The dial bearing of an indexer must be removable from the front, together with everything it carries. This part holds it in the housing. Heights in mm, measured forward from the bearing's rear face.

- Bearing: 310 outside, 25 wide; a separate ring clamps it from the rear with twelve M8 screws on 328.
- Housing: 360 bore, then a 411 recess whose shimmed seat is at height 31 and whose rim is at 47. Twelve M8 holes on 388.
- Lip seal: 310 outside, 16 wide, round a 275 flange whose track ends at height 67. It is changed from the front.
- The dial turns above height 67.
- Loads at the dial: 14.8 kN thrust toward the housing, 11.9 kN radial.
- No oil may pass.
- We need 120 each year.

One turned piece of C45 holds bearing and seal on the same axis. The 310 mm bearing seat is 24.5 mm deep, so the bearing stands 0.5 mm proud and the clamping ring presses on it alone. In front, a shoulder with a 290 mm bore stops the outer ring. Beyond that shoulder the seal has its own 310 mm seat, open to the front.

A spigot 30.5 mm long centres the part in the housing, with an O-ring groove to hold the oil. The 410 mm flange is 16 mm thick and lies flush in the recess. Its twelve M8 heads are sunk 9 mm, with 7 mm of steel beneath them. Dial thrust presses the flange onto its seat, so these screws mainly resist tilt.

A 370 mm ring rises 5 mm further round the seal and ends 15 mm short of the dial. Two M10 holes jack the whole unit forward.

The model, in build123d:

```python
"""Bearing retainer. Z points forward from the housing's base, and the bearing's rear face lies at Z = 223."""

from math import hypot
from build123d import *

SLIP = 0.04
GAP = 0.5
EDGE = 1
LEAD_IN = 2
GROOVE_W = 4
GROOVE_DEPTH = 2.4
PITCH = {6: 1, 8: 1.25, 10: 1.5, 12: 1.75}
TAP_DRILL = {6: 5, 8: 6.8, 10: 8.5, 12: 10.2}
TAP_DEPTH, RUN_OUT = {8: 15, 10: 19}, 3  # run-out in pitches
CLEARANCE = {8: 9, 10: 11}
JACK_D = 10
COUNTERBORE = {8: 15, 10: 18}
SINK = {8: 9, 10: 12.5}
TOP_H = 270
FLANGE_D = 275
RETAINER_D, RETAINER_H = 370, 275
BEARING_D = 310
BEARING_W = 25
BEARING_H = 223
BEARING_TOP = BEARING_H + BEARING_W
OUTER_SHOULDER_D = 290
RETAINER_SEAT_H = 254
RETAINER_SPIGOT_D, RETAINER_FLANGE_D = 360, 410  # all that the bearing carries passes the housing's 360 bore; the flange is sunk in the housing's recess
CLAMP_SCREWS = (328, 12, 15)
RETAINER_SCREWS = (388, 12, 15)
RETAINER_ORING_H = 244
OUTPUT_SEAL = (FLANGE_D, 310, 16)
RETAINER_OUTSIDE = [(RETAINER_SPIGOT_D - SLIP, BEARING_H + GAP, LEAD_IN), (RETAINER_SPIGOT_D - SLIP, RETAINER_SEAT_H),
                    (RETAINER_FLANGE_D, RETAINER_SEAT_H), (RETAINER_FLANGE_D, TOP_H, GAP), (RETAINER_D, TOP_H), (RETAINER_D, RETAINER_H, GAP)]
RETAINER_INSIDE = [(BEARING_D, BEARING_H + GAP, GAP), (BEARING_D, BEARING_TOP), (OUTER_SHOULDER_D, BEARING_TOP),
                   (OUTER_SHOULDER_D, RETAINER_H - OUTPUT_SEAL[2]), (OUTPUT_SEAL[1], RETAINER_H - OUTPUT_SEAL[2]), (OUTPUT_SEAL[1], RETAINER_H, EDGE)]


def turned(*steps, mode=Mode.ADD):
    """Revolves an outline of (diameter, z) corners about Z; a third number chamfers that corner."""
    with BuildSketch(Plane.XZ) as section:
        Polygon(*[(d / 2, z) for d, z in chamfered(steps)], align=None)
    revolve(section.sketch.faces(), Axis.Z, mode=mode)


def chamfered(steps):
    """The plain (diameter, z) corners of such an outline."""
    corners = []
    for before, (d, z, *edge), after in zip([steps[-1], *steps], steps, [*steps[1:], steps[0]]):
        for other in (before, after) if edge else ():
            share = edge[0] / hypot((other[0] - d) / 2, other[1] - z)
            corners.append((d + (other[0] - d) * share, z + (other[1] - z) * share))
        corners += [] if edge else [(d, z)]
    return corners


def hoop(bore, outside, z0, z1):
    return (bore, z0), (outside, z0), (outside, z1), (bore, z1)


def groove(*sizes):
    turned(*hoop(*sizes), mode=Mode.SUBTRACT)


def oring_groove(d, z):
    """Floor, outside, start and end of the groove in a spigot."""
    return d - 2 * GROOVE_DEPTH, d + GAP, z - GROOVE_W / 2, z + GROOVE_W / 2


def circle(pattern, z=0):
    """The places of a hole circle."""
    d, count, start = pattern
    return [(p.position.X, p.position.Y, z) for p in PolarLocations(d / 2, count, start).local_locations]


def jacking_holes(screws, z=0):
    """Two M10 holes on a screw circle, to lift the piece and press it off its seat"""
    return circle((screws[0], 2, 90), z)


def tapped(size, depth):
    Hole(size / 2, depth)
    Hole(TAP_DRILL[size] / 2, depth + RUN_OUT * PITCH[size])


with BuildPart() as retainer:  # holds the bearing, and comes out to the front with all that the bearing carries
    turned(*RETAINER_OUTSIDE, *RETAINER_INSIDE[::-1])
    groove(*oring_groove(RETAINER_SPIGOT_D, RETAINER_ORING_H))
    with Locations(*circle(RETAINER_SCREWS, TOP_H)):
        CounterBoreHole(CLEARANCE[8] / 2, COUNTERBORE[8] / 2, SINK[8])
    with Locations(*jacking_holes(RETAINER_SCREWS, TOP_H)):
        Hole(JACK_D / 2)
    with Locations(*circle(CLAMP_SCREWS, BEARING_H + GAP)):
        tapped(8, TAP_DEPTH[8])

result = retainer.part
```
